A friction disc in a motor's holding brake must turn with the shaft yet float along it, and this hub joins the two with 4.3 N m. Each motor takes one hub, and 20,000 motors are built a year. The shaft is 17 across from a shoulder at 0 to a circlip groove at 12, with a 5 mm wide, 10 long key from 0.5 that stands 2 out of it; the disc has a 26.1 square hole with 3 mm corner radii and lies at 7.3 to 12.4. The complete brake is pushed over the hub from the circlip's end, partly blind, and a plate with a bore of only 25 begins at 12.8.

A square with an internal keyway is slow to machine and easy to press, so the hub is pressed and sintered. Only the bore and the end faces are ground.

It is 26 square, which gives the disc 0.1 of play to slide, and 12 long to fill the space up to the circlip. I turn the square by 45 degrees so that the keyway points into a corner. At least 3.6 mm of metal is left outside it there; under a flat it would be 2.2.

The key's straight 5 mm carries 4,300/8.5 = 506 N over a height of 2, which is 51 MPa. A 0.6 bevel round the rear end helps the disc to find the square. Another in the front of the bore clears the radius at the shaft's shoulder.

CAD program (OpenSCAD, mm):

```openscad
// Brake hub. Its bevelled nose finds the disc, and the bevel in its bore clears the shoulder's radius. Stock is what is ground off its bore and ends.

$fn = 96;

LEAD_IN = 0.5;
KEY_B = 5;
HUB_SEAT_D = 17;
SQUARE = 26;
SQUARE_R = 3;
SQUARE_LEAD = 0.6;
BRAKE_HUB_L = 12;
HUB_KEYWAY = 2.3;
PUNCH_LAND = 0.2;
eps = 0.01;

stock = 0;

nose = SQUARE - 2 * PUNCH_LAND;
mouth = HUB_SEAT_D / 2 + PUNCH_LAND / 2;

module hub_bore(bore = HUB_SEAT_D) {
    circle(d = bore);
    translate([0, -KEY_B / 2])
        square([HUB_SEAT_D / 2 + HUB_KEYWAY, KEY_B]);
}

// Square on its corner, drawn in by inset over its height
module rounded_square(side, r, h, inset = 0) {
    c = side / 2 - r;
    rotate(45)
        hull()
            for (x = [-c, c], y = [-c, c])
                translate([x, y, 0])
                    cylinder(r1 = r, r2 = r - inset, h = h);
}

difference() {
    union() {
        translate([0, 0, -stock])
            rounded_square(SQUARE, SQUARE_R, BRAKE_HUB_L - SQUARE_LEAD + stock);
        // The bevel starts eps down inside the body
        translate([0, 0, BRAKE_HUB_L - SQUARE_LEAD - eps])
            rounded_square(nose + 2 * eps, SQUARE_R - PUNCH_LAND + eps,
                           SQUARE_LEAD + stock + eps, SQUARE_LEAD + stock + eps);
    }
    linear_extrude(4 * BRAKE_HUB_L, center = true)
        hub_bore(HUB_SEAT_D - 2 * stock);
    translate([0, 0, -stock - eps])
        cylinder(r1 = mouth + LEAD_IN + stock + eps, r2 = mouth, h = LEAD_IN + stock + eps);
}
```
